Four control spindles pass through the front wall of an outdoor box, and each needs a bearing boss: 6,000 a year.

Measure from the wall's outer face; the wall is 3 mm thick. The spindle is Ø12. Outside, its Ø16 collar has its inner face 9.2 mm out. Inside, an arm on the spindle begins 15.2 mm in. The spindle runs in a dry bush 12 x 14 x 20 and is sealed by an O-ring 12 x 2 against rain. At two of the places, a sheet plate inside the wall is centred on the boss.

The worst load is a linesman's pull of 200 N, across the spindle and 58.5 mm out. The boss must stay put in the wall for life, and the bush and seal have to go in after the box has been welded and polished.

Spindle collar and arm leave 24.4 mm between them, so the boss is 24 long and has 0.2 mm of play at each end.

A shoulder Ø24, 9 mm long, sits on the outside of the wall. Behind it a spigot Ø18 passes through and stands 12 mm proud inside, where the plates can centre on it. The pull puts 200 N x 62.5 mm = 12.5 N m on the middle of the bush; the shoulder and its weld spread that over the thin sheet.

Stainless 304 needs no coating, so the boss can be welded in and polished with the box. The piece is turned from bar. A 14 mm bore takes the bush right through. At the outer end it opens to Ø15.2 for 3 mm, which squeezes the 2 mm cord to about 1.6. Bore and recess are cut in one chucking, so seal and bush share an axis.

The part in build123d (millimetres):

```python
"""Wall boss. z = 0 is its inner end, 15 mm behind the wall's outer face, and z points out of the box.
BOSS_OUT and BOSS_IN count from the box's middle plane, 102 mm behind that face, with outward negative."""

import math
from build123d import *

UP = (Align.CENTER, Align.CENTER, Align.MIN)
DOWN = (Align.CENTER, Align.CENTER, Align.MAX)
CUT = Mode.SUBTRACT
BOX_W = 204
WALL = BOX_W / 2
BOSS_OUT, BOSS_IN, BOSS_D = -111, -87, 18  # bearing bosses in the front wall
BUSH_D = 14


def rounded(corners):
    """A face through corners (u, v) or (u, v, radius)."""
    spots = [Vector(c[0], c[1]) for c in map(tuple, corners)]
    radii = [c[2] if isinstance(c, tuple) and len(c) > 2 else 0 for c in corners]
    bends = []
    for k, (spot, radius) in enumerate(zip(spots, radii)):
        back, on = (spots[k - 1] - spot).normalized(), (spots[(k + 1) % len(spots)] - spot).normalized()
        half = math.radians(back.get_angle(on)) / 2
        leg, crown = radius / math.tan(half), radius / math.sin(half) - radius
        bends.append([spot + back * leg, spot + (back + on).normalized() * crown, spot + on * leg] if radius else [spot])
    return joined_up(bends)


def joined_up(bends):
    """A face from arcs (three points) and corners (one), with straight lines between them."""
    edges = []
    for bend, after in zip(bends, bends[1:] + bends[:1]):
        if len(bend) == 3:
            edges.append(Edge.make_three_point_arc(*bend))
        if (after[0] - bend[-1]).length > 1e-6:
            edges.append(Edge.make_line(bend[-1], after[0]))
    face = Face(Wire(edges))
    return face if face.normal_at().Z > 0 else -face


def steps(start, *lands):
    """The corners of a stepped round profile from z = start: each land is (diameter, z at its end)."""
    corners = []
    for d, end in lands:
        corners += [(d / 2, start), (d / 2, end)]
        start = end
    return corners


def spun(corners, base=0, plane=Plane.XZ, about=Axis.Z, mode=Mode.ADD):
    """Revolves the profile (r, z); z = base comes to the piece's origin."""
    revolve(plane * Pos(0, -base) * rounded(corners), about, mode=mode)


def shaft(start, *lands, base=0, mode=Mode.ADD):
    spun([(0, start), *steps(start, *lands), (0, lands[-1][1])], base, mode=mode)


def lead_in(part, size=0.5):
    """Chamfers the outer edge at both ends of a turned piece."""
    rims = part.edges().filter_by(GeomType.CIRCLE).group_by(Axis.Z)
    chamfer([rims[0].sort_by(SortBy.RADIUS)[-1], rims[-1].sort_by(SortBy.RADIUS)[-1]], size)


def drilled(d, depth, *places, align=UP):
    with Locations(*places):
        Cylinder(d / 2, depth, align=align, mode=CUT)


length = BOSS_IN - BOSS_OUT
with BuildPart() as part:
    shaft(0, (BOSS_D, WALL + BOSS_IN), (24, length))
    lead_in(part)
    drilled(BUSH_D, length, (0, 0))  # seat of the bush
    drilled(15.2, 3, (0, 0, length), align=DOWN)  # O-ring

result = part.part
```
